On top of each yarn-parking post we need a fixed stop that a spring-loaded collar closes against, so that yarn is trapped in between. The post's top is flat, 18 mm across, with an M5 thread 11 mm deep. Above it a spring takes 14 mm and the collar 6 mm; the collar has a 7.1 mm bore, slides up and down by 2 mm and is 17 mm across. Its top is flat out to a diameter of 9.6 mm and slopes down at 10° from there to the rim, so that the 0.6 mm yarn can wedge in. The spring pushes up with 2.2 N, and yarn pulls sideways with up to 0.8 N. Spring and collar must come off for cleaning. Seventy a year, used indoors.

Stop, guide and fastening are one turned piece, so undoing a single thread frees the collar and the spring. The stem is 7 mm thick and 20 mm long, exactly spring plus collar, and gives the collar 0.1 mm of play.

Below it is an M5 stud, 8 mm long. A relief of 3.8 mm behind the thread lets the stem's shoulder seat flat on the post, which keeps the stop square to the collar. The loads are tiny: 0.8 N at 20 mm is only 16 N mm.

The head is 16 mm across, so the collar stands out 0.5 mm all round beneath it and meets a yarn that slides down. Its underside is flat, with a 0.3 mm chamfer for the yarn. Above are four grooves, 2.5 mm wide and cut down to 10 mm. I use 303 stainless bar because it turns easily and needs no coating where yarn rubs.

CAD program (CadQuery, mm):

```python
"""Post head."""

import cadquery as cq

POST_D = 18
POST_SPRING = 14
POST_COLLAR = 6
POST_STEM = 7
POST_HEAD, POST_FINS = (16, 17), 4


def sleeve(bore, d, z0, z1):
    return cq.Workplane("XY", origin=(0, 0, z0)).circle(d / 2).circle(bore / 2).extrude(z1 - z0)


POST_HEAD_RELIEF = (3.8, -2, 0)
POST_NECK, FIN_PITCH, FIN_GROOVE, FIN_ROOT = POST_SPRING + POST_COLLAR, 3.9, 2.5, 10
FIN_GROOVES = [(FIN_ROOT, POST_NECK + k * FIN_PITCH - FIN_GROOVE, POST_NECK + k * FIN_PITCH) for k in range(1, POST_FINS + 1)]

tip = cq.Workplane("XY", origin=(0, 0, -8)).circle(2.5).extrude(8).faces("<Z").edges().chamfer(0.6)
stem = cq.Workplane("XY").circle(POST_STEM / 2).extrude(POST_NECK)
head = (
    cq.Workplane("XY", origin=(0, 0, POST_NECK))
    .circle(POST_HEAD[0] / 2)
    .extrude(POST_HEAD[1])
    .faces("<Z or >Z")
    .edges()
    .chamfer(0.3)
    .union(stem)
    .union(tip)
)
for root, *ends in (POST_HEAD_RELIEF, *FIN_GROOVES):
    head = head.cut(sleeve(root, POST_D, *ends))

result = head
```
